A heated platform needs a carrier underneath that hides its heater and joins it to the shaking drive. Positions are from the centre, heights from the carrier's underside, in mm.

- Below: four pillars with M4 threads at (±85, ±55).
- Above: a plate 216 x 150, its underside at 6 and its top at 11, held by M3 screws at (±103, ±69.5). Under each screw stands a 5 mm insulating spacer, 8 across with a 4.3 bore.
- A grommet for a 20 mm hole at (0, 52) lets the heater's wires through.
- Room inside the closed lid, orbit already allowed for: 224 x 158. Apart from the grommet, nothing may hang more than 1 below the underside.
- Load: 0.65 kg circling at 1 mm radius and 1,200 rpm, about 10 N sideways.
- Spills and ethanol wiping; visible when the lid is open.
- Yearly need: 2,000.

I cut this from 1 mm DC01 steel and fold up four walls. The folds stiffen the sheet, and the walls cover the gap under the platform. It is powder coated black, against ethanol and for looks.

Outside it measures 220 x 154 mm, which leaves 1 mm round the platform. The walls are 9 mm high, so they overlap the platform's edge by 3 mm and hide the heater from the side. They stop 2 mm below its top and stay out of the way of hands.

All bends have a 1 mm inside radius. Each corner is relieved at the bend, with 0.5 mm between the walls, so they fold without tearing or colliding.

The four corner holes are 4.2 mm, for clinched M3 standoffs that also centre the spacers. The pillar holes are 4.5 mm.

The part in build123d (millimetres):

```python
"""Tray."""

from build123d import *

def both(*points): return [(side * x, *rest) for x, *rest in points for side in (-1, 1)]


M4_CLEAR = 4.5
PILLARS = both((85, -55), (85, 55))
TRAY_L, TRAY_W, TRAY_H, TRAY_T = 220, 154, 9, 1
CORNERS = both((103, -69.5), (103, 69.5))
WIRE_Y = 52
GROMMET_HOLE = 20
CLINCH_HOLE = 4.2
TRAY_GAP = 0.5  # between the walls at each corner
TRAY_HOLES = [(PILLARS, M4_CLEAR), (CORNERS, CLINCH_HOLE), ([(0, WIRE_Y)], GROMMET_HOLE)]

with BuildPart() as tray:
    for plane, across, along, ear in ((Plane.YZ, TRAY_W, TRAY_L, 0), (Plane.XZ, TRAY_L, TRAY_W, TRAY_T + TRAY_GAP)):
        with BuildSketch(plane) as channel:
            Rectangle(across, TRAY_H, align=(Align.CENTER, Align.MIN))
            fillet(channel.vertices().group_by(Axis.Y)[0], 2 * TRAY_T)
            with Locations((0, TRAY_T)):
                RectangleRounded(across - 2 * TRAY_T, 2 * TRAY_H, TRAY_T, align=(Align.CENTER, Align.MIN), mode=Mode.SUBTRACT)
        extrude(amount=along / 2 - 2 * TRAY_T, both=True)
        with BuildSketch(plane):
            with Locations(*both((across / 2 - TRAY_T / 2, 2 * TRAY_T))):
                Rectangle(TRAY_T, TRAY_H - 2 * TRAY_T, align=(Align.CENTER, Align.MIN))
        extrude(amount=along / 2 - ear, both=True)
    for places, d in TRAY_HOLES:
        with Locations(*places):
            Hole(d / 2)

result = tray.part
```
